- The rotating cylinder of a hydraulic chuck that grips drill rod.
- Datum: its front face, z rearward.
- A ring piston, 184 mm outside and 116 inside, works in it with a 15 mm stroke. At rest its back is at z 145. Oil at 16 MPa gives 256 kN.
- Spindle: 116 mm up to a shoulder at z 145, then a 110 mm seat with an O-ring. An external thread, 110 × 2, runs from z 228 to 261.
- A nose cap with a 198 × 2 internal thread covers the first 23.5 mm.
- Oil arrives from a sleeve, 150 mm bore, centred at z 208. It floats sideways, and a peg keeps it from turning. Lip seals run at z 170 to 182 and 233 to 245.
- The housing round the sleeve starts at z 170.
- 200 rpm. 60 a year.

The oil pushes the piston forward and the drum back with 256 kN. A thread on the spindle takes that, so the force closes within the chuck. The drum's floor seats on the spindle's shoulder, and 30 mm of 110 × 2 thread at the rear holds it there.

Round the 184 mm bore I leave 13 mm of wall. The hoop stress is 16 × 184 / 26 = 113 MPa, modest for 42CrMo4. The front steps down to a 198 × 2 thread for the nose.

Behind a 21 mm floor the drum narrows to a hub of 149.95 mm. That leaves 0.05 mm on the diameter in the sleeve, 0.025 mm a side, and the lip seals run on the same surface. A 5 mm hole at z 208 leads into a 7 mm way along the hub, which opens behind the piston and is plugged at the rear.

It is turned, drilled and tapped. Then hub and bore are ground where the seals run, the hub by plunging, as a turned spiral would pump oil past the lips. A small set screw locks the thread.

The model, in CadQuery:

```python
"""Chuck drum. z runs rearward, but the front face lies at -710: take 710 from the brief's z."""

import cadquery as cq


def row(first, pitch, count):
    return [first + k * pitch for k in range(count)]


OIL_WAY = 7
SPANNER_HOLE = (8.5, 8)
SPANNER_ANGLES = row(60, 120, 3)
DRUM_U = -710
SHOULDER_U = -565
BARREL_U = -540
HUB_D = 150
DRUM_D = 210
DRUM_BORE = 184
DRUM_THREAD = 110
DRUM_THREAD_U = -482
HUB_END = -451
DRUM_LOCK_U = -459
NOSE_THREAD = 198
NOSE_LAP = 24
OIL_WAY_U = -502
OIL_WAY_R = 65
FLOAT_GAP = 0.05


def turned(*corners):
    """Revolves a half section of (diameter, z) about z."""
    return (
        cq.Workplane("XZ")
        .polyline([(d / 2, z) for d, z in corners])
        .close()
        .revolve(360, (0, 0, 0), (0, 1, 0))
    )


def groove(d, root, z, width):
    """The corners of a groove in a half section, from z upward."""
    return [(d, z), (root, z), (root, z + width), (d, z + width)]


def radial(d, depth, angle, r, z):
    """A cutter for a hole that runs inward from radius r."""
    return (
        cq.Workplane("YZ", origin=(r, 0, z))
        .circle(d / 2)
        .extrude(-depth)
        .rotate((0, 0, 0), (0, 0, 1), angle)
    )


lap = DRUM_U + NOSE_LAP
drum = turned(
    (DRUM_BORE, DRUM_U + 1),
    (DRUM_BORE + 2, DRUM_U),
    (NOSE_THREAD - 3, DRUM_U),
    (NOSE_THREAD, DRUM_U + 1.5),
    (NOSE_THREAD, lap - 4),
    (NOSE_THREAD - 3, lap - 4),
    (NOSE_THREAD - 3, lap),
    (DRUM_D - 2, lap),
    (DRUM_D, lap + 1),
    (DRUM_D, BARREL_U - 7),
    (DRUM_D - 6, BARREL_U - 4),
    (HUB_D - FLOAT_GAP, BARREL_U - 4),
    (HUB_D - FLOAT_GAP, HUB_END - 3),
    (HUB_D - 2, HUB_END),
    (DRUM_THREAD, HUB_END),
    *groove(DRUM_THREAD, DRUM_THREAD + 1, DRUM_THREAD_U - 5, 6)[::-1],
    (DRUM_THREAD, SHOULDER_U + 3),
    (DRUM_THREAD + 1.5, SHOULDER_U),
    (DRUM_BORE, SHOULDER_U),
)

# oil way to the ring piston, plugged behind
drum = (
    drum.copyWorkplane(cq.Workplane("XY", origin=(0, 0, HUB_END)))
    .pushPoints([(OIL_WAY_R, 0)])
    .cboreHole(OIL_WAY, 10, 30)
)

drum = drum.cut(radial(6, 25, 180, HUB_D / 2, DRUM_LOCK_U))
for angle in SPANNER_ANGLES:
    drum = drum.cut(radial(*SPANNER_HOLE, angle, DRUM_D / 2, SHOULDER_U + 10))
drum = drum.cut(radial(5, 10, 0, HUB_D / 2, OIL_WAY_U))

result = drum
```
